Two TO-247 transistors on the power board of a bench supply give off an estimated 2 W together for up to 24 hours, and need a heat sink that also holds them upright. Taking the board's top and the plane of their insulating pads as datum, midway between them, their M3 × 10 screws sit 20 mm up and 10.5 mm to either side, passing 5.2 mm of transistor and pad; each pad is 20 mm wide and covers from 4 to 28 mm up, and the leads, at up to 427 V, enter the board 2.8 mm in front. Behind the plane, the board has holes for M3 × 6 screws from below at 14 mm back and 16 mm to either side, is 1.6 mm thick and ends at 21.7 mm; a fan draws air at up to 43 °C along the row of transistors, and 2,000 sinks are used yearly.

The air moves along the row of transistors, so the fins should too, and one constant section then does the whole job. I saw 44 mm lengths from an extruded 6063 profile, then drill and tap them M3. The two pads span 41 mm of that length.

The upright is 5 mm thick, which gives the transistor screws 4.8 mm of thread. Four fins, 2 mm thick and 15 mm long, stand behind it at 7.5 mm pitch, placed so that the screw holes come out midway between two of them. The fins alone have 8 × 15 × 44 = 5,280 mm² of surface. At a modest 10 W/m²K they run 2 / (10 × 0.00528) = 38 K above the air, or about 81 °C.

A foot 20 mm deep and 5 mm thick takes the board's screws and stays inside the board's edge. Its front corner is bevelled back 3 mm, up to the pads' lower edge. Square, it would stand on the board only 2.5 mm from the live leads, with little room for their solder pads.

The part in build123d (millimetres):

```python
"""Heat sink."""

from build123d import *

FET_X = -25.5
FET_YS = (-19.5, 1.5)
FET_HOLE_Z = 20
FET_BACK = 2.6
FET_PAD = 0.2
SINK_AT = (FET_X - FET_BACK - FET_PAD, sum(FET_YS) / 2)
SINK_L, SINK_W, SINK_BASE, SINK_FIN, SINK_PITCH, SINK_FINS = 44, 20, 5, 2, 7.5, 4
SINK_SCREWS = [(-14, -16), (-14, 16)]


def sink_section():
    """Seen along the fins, with the transistors' face on x = 0 and the foot on y = 0."""
    fins = [FET_HOLE_Z + (k - 0.5) * SINK_PITCH for k in range(SINK_FINS)]
    points = [(-SINK_W, SINK_BASE), (-SINK_W, 0), (-3, 0), (0, 4), (0, fins[-1] + SINK_FIN / 2)]
    for z in reversed(fins):
        points += [(-SINK_BASE, z + SINK_FIN / 2)] * (z < fins[-1]) + [(-SINK_W, z + SINK_FIN / 2), (-SINK_W, z - SINK_FIN / 2), (-SINK_BASE, z - SINK_FIN / 2)]
    with BuildSketch() as section:
        Polygon(*points, (-SINK_BASE, SINK_BASE), align=None)
        fillet(section.vertices(), 0.8)
    return section.sketch


with BuildPart() as sink:
    with BuildSketch(Plane.XZ):
        add(sink_section())
    extrude(amount=SINK_L / 2, both=True)
    with Locations(Plane.YZ), Locations([(y - SINK_AT[1], FET_HOLE_Z) for y in FET_YS]):
        Hole(1.5, SINK_BASE + 1)
    with Locations(SINK_SCREWS):
        Hole(1.5, SINK_BASE + 1)

result = sink.part
```
